- Holds small plug sockets behind the resolver inside a servo motor. One pattern serves two places.
- Datum: the centre of its M4 screw, on a cast post 8.6 mm wide. The bracket's end lies there in a spot face 10 mm across, which is sunk 1 mm into the post on the side of the housing's wall. The bracket reaches from there toward the shaft.
- Place one: a power socket with two snap pegs, at 11 and 22 mm. Their spacing varies by a few tenths.
- Place two: two signal sockets with one peg each, at 11 and 22 mm. A keel on each socket runs 4.7 mm beside the pegs' line and stops it from swivelling.
- The pegs are 3.14 mm across, and their barbs catch 1.53 mm below the socket.
- The shaft's nut turns 35 mm from the screw. Stay 5 mm clear of it.
- Load: the push of plugging in, by hand.
- 6,000 a year.

The pegs fix the thickness: barbs at 1.53 mm need a 1.5 mm plate, and leave it only 0.03 mm. Ordinary 1.5 mm sheet can be nearly 0.1 mm over, and the zinc adds about 0.02 mm; on such a plate the barbs would stick in the holes and not catch. So the sheet is measured before it is cut, and none over 1.48 mm is used: plated, it is 1.50 mm at most, and the barbs keep their 0.03 mm. A year's brackets take less than 3 m² of sheet, so there is little to measure. S235 sheet is stiff enough at that thickness for a hand's push on so short an arm. Flat and simple, it is laser cut, tumbled to take off the edges, and zinc plated.

The width is 9 mm. Each edge lies 4.5 mm from the pegs' line, so a keel runs 0.2 mm away and the socket can hardly turn.

At 11 mm there is a round hole of 3.2 mm. At 22 mm there is a slot, 3.7 mm long and 3.2 wide, which takes up the scatter between the power socket's two pegs. A single peg still holds there by the slot's long sides.

The screw's hole is 4.5 mm, in a rounded end. The other end stops at 26.5 mm, 8.5 mm short of the turning nut.

The part in CadQuery (millimetres):

```python
"""Socket bracket."""

import cadquery as cq

bracket_t, bracket_w, bracket_hole_d, bracket_corner_r = 1.5, 9, 4.5, 1.5  # the thickness is with the zinc: the bare sheet is 1.48 at most, so that the barbs catch
peg_hole_d = 3.2
peg_offsets = (11, 22)  # from the bracket's screw
peg_slot_len = 3.7  # the far hole is a slot, which takes up the scatter of the power socket's two pegs; the barbs catch on its flanks

bracket_end = peg_offsets[-1] + bracket_w / 2

bracket = (
    cq.Workplane("XY")
    .moveTo(0, -bracket_w / 2)
    .lineTo(bracket_end, -bracket_w / 2)
    .lineTo(bracket_end, bracket_w / 2)
    .lineTo(0, bracket_w / 2)
    .threePointArc((-bracket_w / 2, 0), (0, -bracket_w / 2))
    .close()
    .extrude(bracket_t)
    .edges("|Z and >X")
    .fillet(bracket_corner_r)
)

bracket = (
    bracket.faces(">Z")
    .workplane(origin=(0, 0, 0))
    .hole(bracket_hole_d)
    .faces(">Z")
    .workplane(origin=(peg_offsets[0], 0, 0))
    .hole(peg_hole_d)
    .faces(">Z")
    .workplane(origin=(peg_offsets[1], 0, 0))
    .slot2D(peg_slot_len, peg_hole_d)
    .cutThruAll()
)

result = bracket
```
